In a combat robot, a battery strap is pulled down by an M6 rod from below, and a lid lies 89.4 mm above the strap. The post between them has to tighten the rod, which stands 14.9 mm out of the strap, and give the lid a fixing for an M6 screw that reaches 22.7 mm below the lid's underside, on the same axis. If the robot lands upside down at 10 g, the batteries pull on each post with 1.2 kN; the robot is close to its weight limit, and two posts are needed a year.

One piece can be both the nut on the rod and the pillar under the lid. I saw it from 12.7 mm hexagon bar to 89.4 mm, so a spanner can tighten it anywhere along its length and no flats have to be milled.

Aluminium 6061-T6 saves mass and is strong enough here. The rod engages 14.9 mm of thread, about two and a half diameters, for a pull of only 1.2 kN.

Each end is tapped M6 to a depth of 26 mm. That takes the lid's screw with about 3 mm to spare, and the rod with room to draw the strap down as the batteries settle. Between the two threads the bar stays solid for 37 mm. A tumble takes off the sawn edges, and the metal needs no coating.

CAD program (build123d, mm):

```python
"""Lid post. Is the nut of a battery strap, and carries the lid."""

from build123d import *

COVER_T = 2.28
PANEL_T = 3.04
GAUGE_T = 4.76
HALF_GAP = 125
ANGLE_T = 6.35
PANEL_M = 6
LID_RISE = 19.05
FLOOR_Z = -HALF_GAP + ANGLE_T + GAUGE_T  # top of the floor
LID_Z = HALF_GAP + COVER_T + LID_RISE
BATTERY = (76, 181, 160)
TRAY_T = PANEL_T
PAD_T = 3
LID_POST_AF = 12.7
LID_POST_TAP = 26
BATTERY_Z = FLOOR_Z + TRAY_T + PAD_T
STRAP_Z = BATTERY_Z + BATTERY[2]
LID_POST_L = LID_Z - STRAP_Z - GAUGE_T

with BuildPart() as post:
    with BuildSketch():
        RegularPolygon(LID_POST_AF / 2, 6, major_radius=False)
    extrude(amount=LID_POST_L)
    with Locations((0, 0, 0), (0, 0, LID_POST_L)):
        Hole(PANEL_M / 2, LID_POST_TAP)

result = post.part
```
